Helium from the hand valve on a cabinet's front must reach the valve block at the rear. All positions are from the floor of the block's socket: x right, y back, z up, in mm.

The block's socket opens forwards. The hand valve's socket opens backwards, with its floor at (-23, -277.3, 57.5). Both are brass capillary sockets for 6.35 tube, 9 deep.

A compressor capsule stands between them: a dome of radius 70 about x = 14, y = -177, with its top at z = 44.5. On it sits a terminal cover from x = -14 to 28 and y = -213 to -161, up to z = 74.5. Both sway by 1.25 mm.

The motor cable, 8 mm thick, is tied under the pipe 79 mm ahead of the datum. Pressure is 26 bar at most, 39 in the test. One is needed per unit, 400 a year.

Both ends are brazed into brass, and the pipe must thread past a terminal cover, so soft copper tube is the simple answer. At the test pressure a 0.8 mm wall bears 3.9 × 4.75 / 1.6 = 12 MPa.

The pipe leaves the block straight forward for 57 mm. It then climbs 62 mm on a slant that makes up the whole offset in x and z at once, and runs 220 mm straight to the valve. That needs two right-angle bends instead of the three that separate steps would take. Both have a 14 mm radius.

The long run is already at the valve's height and side when it reaches the capsule. It passes about 6 mm to the left of the terminal cover and 10 mm above the dome, more than the 1.25 mm of sway. The cable's tie lies on this straight run.

The model, in build123d:

```python
"""Refill pipe."""

from build123d import *

CUT = Mode.SUBTRACT
THIN = 1.52
CAPILLARY = 3.2
QUARTER = 6.35
THREE_EIGHTHS = 9.525
HALF = 12.7
TUBE_WALL = 0.8
TUBE_BEND_R = {CAPILLARY: 10, QUARTER: 14, THREE_EIGHTHS: 20, HALF: 25.4}
SOCKET = 9
FASCIA_Y = 2.5
FASCIA_T = 2.66
WALL_Y = FASCIA_Y + FASCIA_T  # outer face of the front wall
FRONT_IN = WALL_Y + THIN
VALVE_AT = (10, 357)
VALVE_BODY_L = 32
REFILL_RUN_Y = 250
BLOCK_X, BLOCK_Y, BLOCK_Z = 50, 317, 264
BLOCK_W = 38
VALVE_PITCH = 34
LOW_Z = 35.5


def route(tube, start, *moves):
    """A pipe: its diameter and the corners of its centre line. Each move names the coordinates that change."""
    points = [Vector(start)]
    for move in moves:
        points.append(Vector(*(move.get(axis, value) for axis, value in zip("xyz", points[-1]))))
    return tube, points


BLOCK_PORT_X, BLOCK_SOCKET_Y = BLOCK_X - VALVE_PITCH / 2, BLOCK_W / 2 - SOCKET
REFILL_PIPE = route(QUARTER, (BLOCK_PORT_X, BLOCK_Y - BLOCK_SOCKET_Y, BLOCK_Z + LOW_Z), dict(y=REFILL_RUN_Y),
                    dict(x=VALVE_AT[0], z=VALVE_AT[1]), dict(y=FRONT_IN + VALVE_BODY_L - SOCKET))


def tube_section(plane, d, wall=TUBE_WALL):
    with BuildSketch(plane, mode=Mode.PRIVATE) as section:
        Circle(d / 2)
        Circle(d / 2 - wall, mode=CUT)
    return section.sketch


pipe = REFILL_PIPE
wall = TUBE_WALL
radius = None

d, points = pipe[0], [p - pipe[1][0] for p in pipe[1]]
with BuildPart() as tube:
    with BuildLine(mode=Mode.PRIVATE) as path:
        FilletPolyline(*points, radius=radius or TUBE_BEND_R[d]) if len(points) > 2 else Line(*points)
    sweep(tube_section(Plane(points[0], z_dir=points[1]), d, wall), path.wire())

result = tube.part
```
